A return cylinder rocks on this piece with every stroke of a sheet-metal shear.

- The cylinder's steel foot is a hollow sphere of radius 32 mm. Its centre must lie on the supporting steel shelf's upper face.
- The foot presses with 15 kN, square to the shelf.
- The shelf is 20 mm thick, with a reamed 24 mm hole. The piece is bonded there, but the bond must not carry the load.
- Grease comes weekly from an M8x1 nipple at the shelf's underside, and must spread over the rubbing surface.
- The workshop is dusty.
- 200 a year.

Slow rocking under grease against steel suits tin bronze, CuSn12, turned from bar.

The dome has the foot's 32 mm radius and stands 32 mm high, which puts its centre on the shelf's face. Its head is 44 mm across, so the pressure is 15,000 / 1,520 = 10 N/mm². Below it a 34 mm waist forms the shoulder. Outside the hole that leaves 455 mm², or 33 N/mm², and the bond only keeps the button in place.

The spigot is 23.93 mm, which gives the retaining compound 0.07 mm of play.

A 7 mm drilling runs from the nipple's thread right through to the crown. From there a cross of grooves 1.5 mm wide carries the grease outward, and a ring 24 mm across joins its arms.

The model, in CadQuery:

```python
"""Button."""

from math import sqrt
import cadquery as cq

EDGE = 1
M8 = 8
M8_DRILL = 7
NIPPLE_TAP = 8
THICK = 20
BUTTON_D = 44
BUTTON_H = 32
DOME_R = 32
WAIST_D, WAIST_L = 34, 16
SPIGOT_D, SPIGOT_PLAY = 24, 0.07
GREASE_W, GREASE_RING, RING_LIFT = 1.5, 24, 0.2
DOME_Z = BUTTON_H - DOME_R
RING_Z = DOME_Z + sqrt(DOME_R ** 2 - (GREASE_RING / 2) ** 2) + RING_LIFT

spigot = (SPIGOT_D - SPIGOT_PLAY) / 2
button = (
    cq.Workplane("XZ")
    .moveTo(0, -THICK)
    .lineTo(spigot - EDGE / 2, -THICK)
    .lineTo(spigot, 2 * EDGE - THICK)
    .lineTo(spigot, 0)
    .lineTo(WAIST_D / 2, 0)
    .lineTo(WAIST_D / 2, WAIST_L)
    .lineTo(BUTTON_D / 2, WAIST_L)
    .lineTo(BUTTON_D / 2, DOME_Z + sqrt(DOME_R ** 2 - (BUTTON_D / 2) ** 2))
    .threePointArc((BUTTON_D / 4, DOME_Z + sqrt(DOME_R ** 2 - (BUTTON_D / 4) ** 2)), (0, BUTTON_H))
    .close()
    .revolve(360, (0, 0), (0, 1))
    .faces("<Z").workplane()
    .cboreHole(M8_DRILL, M8, NIPPLE_TAP)
)

# grease grooves: a cross and a ring
groove = cq.Workplane(
    obj=cq.Solid.makeTorus(DOME_R, GREASE_W / 2, cq.Vector(0, 0, DOME_Z), cq.Vector(0, 1, 0))
)
ring = cq.Workplane(
    obj=cq.Solid.makeTorus(GREASE_RING / 2, GREASE_W / 2, cq.Vector(0, 0, RING_Z), cq.Vector(0, 0, 1))
)
button = (
    button
    .cut(groove)
    .cut(groove.rotate((0, 0, 0), (0, 0, 1), 90))
    .cut(ring.rotate((0, 0, 0), (0, 0, 1), 45))
)

result = button
```
